- Job: bottom of the middle finger of a pallet-carrying vehicle, and running track for a fork carriage on each side.
- Datum: vehicle midline x = 0, front face y = 0. The finger runs from y 1.5 to 1,303.5.
- Two 5 mm walls stand on it, x 123 to 128 each side.
- Carriage rollers, 35 diameter, run lengthwise outside the walls at x 130.7 to 142.7, with up to 800 N each. The moving forks begin at x 143.5.
- Track stops are held by an M6 screw from below at x ±134.5, y 1,296.
- Three equipment trays, held by M5 screws from above: x ±104; y 105 and 360, 430 and 740, 810 and 1,175. They need cooling air from below.
- A speaker at x 43, y 300 sounds downward through a 36 opening.
- Bending at the finger's root, y 407: 2.3 kN·m, on a box 208 deep.
- 300 a year, dry indoor use.

One flat plate can be both floor and track, if it runs past the walls. I make it 282 wide, so a 13 mm lip stands out on each side and stops 2.5 short of the forks. A roller bears about 9 from the wall: 800 N x 9 mm on a 20 mm strip of 5 mm plate is 86 MPa, so 5 mm S235 is enough. As the finger's lower flange it takes 2.3 kN·m / 0.208 m = 11 kN, under 10 MPa even across the vents.

Laser cutting gives the outline and every opening in one setting. The trays' twelve M5 threads go straight into the plate. Thirteen slots, 8 wide, let air in under the trays; they run lengthwise, so they take little from the flange's section. Under the first tray two slots are left out to make room for the speaker's hole. The stops' screws pass through 6.6 holes in the lips.

CAD program (CadQuery, mm):

```python
"""Middle floor."""

import cadquery as cq

LENGTH = 1305
SKIN = 1.5
PLATE = 5
FORK_X = 230
SLOT_HALF = 102
LANE = 13
LIP = SLOT_HALF - LANE  # the floor plates reach into each slot as the carriage's track
STROKE = 1160
ROLLER_D = 35
ROLLER_YS = (28, 112)
STOP_X = LIP + LANE / 2
STOP_Y = ROLLER_YS[1] + STROKE + (ROLLER_D + LANE) / 2
TRAYS = {"Power tray": (95, 370), "Drive tray": (420, 750), "Control tray": (800, 1185)}
TRAY_SCREWS = {name: [(x, y) for x in (-104, 104) for y in (a + 10, b - 10)] for name, (a, b) in TRAYS.items()}
SOUND_HOLE = 36
VENT_XS = (-60, -30, 0, 30, 60)
UNITS = {
    "Speaker": ("Power tray", (40, 50, 40), [(43, 300)], [(0, 16)]),
}
CLEAR = {3: 3.4, 4: 4.5, 5: 5.5, 6: 6.6, 8: 9, 10: 11}

plate = (
    cq.Workplane("XY")
    .box(2 * (FORK_X - LIP), LENGTH - 2 * SKIN, PLATE, centered=(True, False, False))
    .translate((0, SKIN, 0))
    .pushPoints([(s * (FORK_X - STOP_X), STOP_Y) for s in (-1, 1)])
    .circle(CLEAR[6] / 2)
    .cutBlind(PLATE)
    .pushPoints(UNITS["Speaker"][2])
    .circle(SOUND_HOLE / 2)
    .cutBlind(PLATE)
)

for name, (front, rear) in TRAYS.items():  # air comes in under each tray
    vents = [(x, (front + rear) / 2) for x in VENT_XS if name != UNITS["Speaker"][0] or x <= 0]
    plate = plate.pushPoints(vents).slot2D(rear - front - 90, 8, 90).cutBlind(PLATE)

plate = (
    plate.pushPoints([point for points in TRAY_SCREWS.values() for point in points])
    .circle(5 / 2)
    .cutBlind(PLATE)
)

result = plate
```
